Eight of these hold the guard hoops of an underwater survey vehicle, so we need 96 a year. Each sits between a flat polypropylene side frame and an upright, painted aluminium tube of 20 mm diameter. The tube's axis is 33 mm off the frame's face. A separate cap closes over the tube from outside. Two M6 screws, 36 mm apart with the tube midway between them, run through cap, base and frame.

When the vehicle drives sideways into a wall, up to 320 N may press on one clamp. The paint must survive, since the tube has no other protection in sea water. The clamp must also stop the tube from sliding.

Acetal is softer than the tube and does not corrode, so it grips the painted aluminium without cutting through to the metal. A mould would not pay at 96 a year; the base is milled from a block, and a ball mill cuts the round channel.

The block is 56 × 30, with corners rounded to 4. The 30 is its length along the tube. Under the channel 23 of solid material reaches the frame. A push of 320 N spread over the foot is only 320 ÷ (56 × 30) = 0.2 MPa.

The base stops 0.5 short of the tube's axis. If the cap does the same, a gap of 1 mm is left, and the screws squeeze the tube and not the two halves.

The 6.6 holes keep 4.7 of wall to the channel and 6.7 to the block's ends.

CAD program (CadQuery, mm):

```python
"""Hoop clamp base. The tube's axis lies along y at z = 0, and the frame's face is at z = -33."""

import cadquery as cq

SIDES = (-1, 1)
CLEAR = {2: 2.4, 3: 3.4, 4: 4.5, 5: 5.5, 6: 6.6, 8: 9, 12: 13}
SPLIT = 0.5  # each half of a clamp stops this far short of the middle
SIDE_T = 15
INNER = 260  # from the middle to a side frame
OUTER = INNER + SIDE_T
TUBE_D = 20
HOOP_Y = 308
CLAMP_W = 56
CLAMP_H = 30
CLAMP_SCREWS = 36

thickness = HOOP_Y - OUTER

tube = cq.Workplane("XZ").circle(TUBE_D / 2).extrude(CLAMP_H / 2, both=True)

half = (
    cq.Workplane("XY")
    .workplane(offset=-SPLIT)
    .rect(CLAMP_W, CLAMP_H)
    .extrude(SPLIT - thickness)
    .edges("|Z")
    .fillet(4)
    .cut(tube)
    .faces("<Z")
    .workplane(origin=(0, 0, -thickness))
    .pushPoints([(s * CLAMP_SCREWS / 2, 0) for s in SIDES])
    .hole(CLEAR[6])
)

result = half
```
